Six pieces of switchgear, 2.4 kg together, are to be mounted and wired on the bench, then put as one unit into a crane's box, flat against a 12 mm steel wall that can be tapped M6 anywhere. From a datum on the crane's axis at floor-plate level, the box is free from x = −154 to 169 mm and from 24 to 261 mm high, with cable entries up to 20 mm across centred 45 mm high. Each device takes two M4 × 8 screws through 3 mm feet: a relay at x = 122 (155 and 245 high), contactors at 80, 28 and −24 (165 and 235), a transformer at −92 (162 and 238), and terminals at 5 (83 and 137). The wall has a shallow pocket behind each of these screws, and 200 panels are made yearly.

A flat plate is enough, since the wall behind it gives the stiffness. Its thickness is set by the threads: 4 mm takes more than five turns of M4, so the devices need no nuts, which couldn't be reached against the wall anyway. The screws stand 1 mm out at the back, into the wall's pockets.

The plate is laser-cut from galvanised DX51D, which needs no paint and so leaves bare metal for earthing through the screws. It measures 307 × 185 mm and leaves 8 mm to the box at both sides and at the top. Its lower edge is at 68 mm, 13 mm above the largest cable entry, so cables can bend up to the terminals.

Four 6.6 mm holes, 8 mm in from the edges, take the M6 screws. The corners have a 4 mm radius.

The part in build123d (millimetres):

```python
"""Panel."""

from build123d import *

PANEL_X0, PANEL_X1, PANEL_H0, PANEL_H1, PANEL_T = -146, 161, 68, 253, 4
PANEL_SCREWS = [(x, h) for x in (PANEL_X0 + 8, PANEL_X1 - 8) for h in (PANEL_H0 + 8, PANEL_H1 - 8)]
PHASE_RELAY, TRANSFORMER, TERMINALS = (122, 200, 23, 78, 62), (-92, 200, 76, 64, 62), (5, 110, 240, 42, 46)
MAIN_CONTACTOR, UP_CONTACTOR, DOWN_CONTACTOR = ((x, 200, 45, 58, 57) for x in (80, 28, -24))
EAR = 6
CLEAR = {4: 4.5, 5: 5.5, 6: 6.6, 8: 9, 10: 11, 12: 13.5, 16: 17.5, 20: 22}
SWITCHGEAR = [PHASE_RELAY, MAIN_CONTACTOR, UP_CONTACTOR, DOWN_CONTACTOR, TRANSFORMER, TERMINALS]
GEAR_SCREWS = [(x, h + s * (length / 2 + EAR)) for x, h, _, length, _ in SWITCHGEAR for s in (1, -1)]


def holes(points, d):
    """Through holes in the sketch that is open."""
    with Locations(*points):
        Circle(d / 2, mode=Mode.SUBTRACT)


def panel_outline(corners):
    (x0, h0), (x1, h1) = corners
    with Locations((x0, h0)):
        RectangleRounded(x1 - x0, h1 - h0, 4, align=Align.MIN)


with BuildPart() as panel:
    with BuildSketch():
        panel_outline(((PANEL_X0, PANEL_H0), (PANEL_X1, PANEL_H1)))
        holes(PANEL_SCREWS, CLEAR[6])
        holes(GEAR_SCREWS, 4)
    extrude(amount=PANEL_T)

result = panel.part
```
